This lid closes the connector box at the rear of a robot's base and carries the electrics. Positions are from the box's centre, x across and y up.

- Box: 290 × 150 outside, with M4 threads at (±137, ±67) and (±45, ±67).
- Connector at (-66, 8): its 84 × 70 insert passes through; its housing has four M5 screws on 110 × 65.
- Circuit board inside at (68, -28): holes on 90 × 46, held on clinched standoffs that need 4.2 holes. Cable screens are earthed through the lid.
- Battery pack at (68, 31): 73 × 46 over its ears. It must come out while the lid stays on. A separate hatch, held by M4 screws on 90 × 42, closes that way.
- A hand pushes the plug home with up to 300 N.
- Outline within 300 × 160.
- Dust and splashing water. 300 a year.

Screws must hold in the lid itself, and it must conduct, so it is steel plate. At 5 mm the S235 gives the connector's M5 threads six turns and the hatch's M4 threads seven, with no nuts behind. A laser cuts the outline, both openings and the eight 4.5 mm edge holes; the rest is drilled and tapped.

The plate matches the box at 290 × 150, with 6 mm corners. The connector opening is 85 × 71, half a millimetre of play all round. The battery window is 78 × 50, so the pack passes with 2 mm or more on each side.

Pushing the plug loads the strips beside the connector opening. Counting only 72 mm of width over the 134 mm between screw rows, 300 N gives 10 N m on 300 mm³, or 34 MPa. The threads, not the bending, set the thickness.

Tumbling takes the edge off before painting.

CAD program (CadQuery, mm):

```python
"""Box lid."""

import cadquery as cq

CLEAR = {3: 3.4, 4: 4.5, 5: 5.5, 6: 6.6, 8: 9, 10: 11, 16: 18}


def corners(u, v, centre=(0, 0)):
    return [(centre[0] + a * u, centre[1] + b * v) for a, b in ((1, 1), (-1, 1), (-1, -1), (1, -1))]


BOX_W = 290
BOX_H = 150
LID_T = 5
CONNECTOR_AT = (-66, 8)
CONNECTOR_CUT = (84, 70)
BOARD_AT = (68, -28)
BATTERY_AT = (68, 31)
BATTERY_WINDOW = (78, 50)
LID_SCREWS = corners(137, 67) + corners(45, 67)
CONNECTOR_SCREWS = corners(55, 32.5, CONNECTOR_AT)
BOARD_POSTS = corners(45, 23, BOARD_AT)
HATCH_SCREWS = corners(45, 21, BATTERY_AT)


def rounded_plate(width, height, radius, centre=(0, 0)):
    return (
        cq.Workplane("XY")
        .center(*centre)
        .rect(width, height)
        .extrude(LID_T)
        .edges("|Z")
        .fillet(radius)
    )


lid = (
    rounded_plate(BOX_W, BOX_H, 6)
    .cut(rounded_plate(CONNECTOR_CUT[0] + 1, CONNECTOR_CUT[1] + 1, 3, CONNECTOR_AT))
    .cut(rounded_plate(*BATTERY_WINDOW, 3, BATTERY_AT))
)

# threads are plain, at their major diameter
result = (
    lid.faces(">Z")
    .workplane(origin=(0, 0, LID_T))
    .pushPoints(LID_SCREWS)
    .hole(CLEAR[4])
    .pushPoints(CONNECTOR_SCREWS)
    .hole(5)
    .pushPoints(BOARD_POSTS)
    .hole(4.2)
    .pushPoints(HATCH_SCREWS)
    .hole(4)
)
```
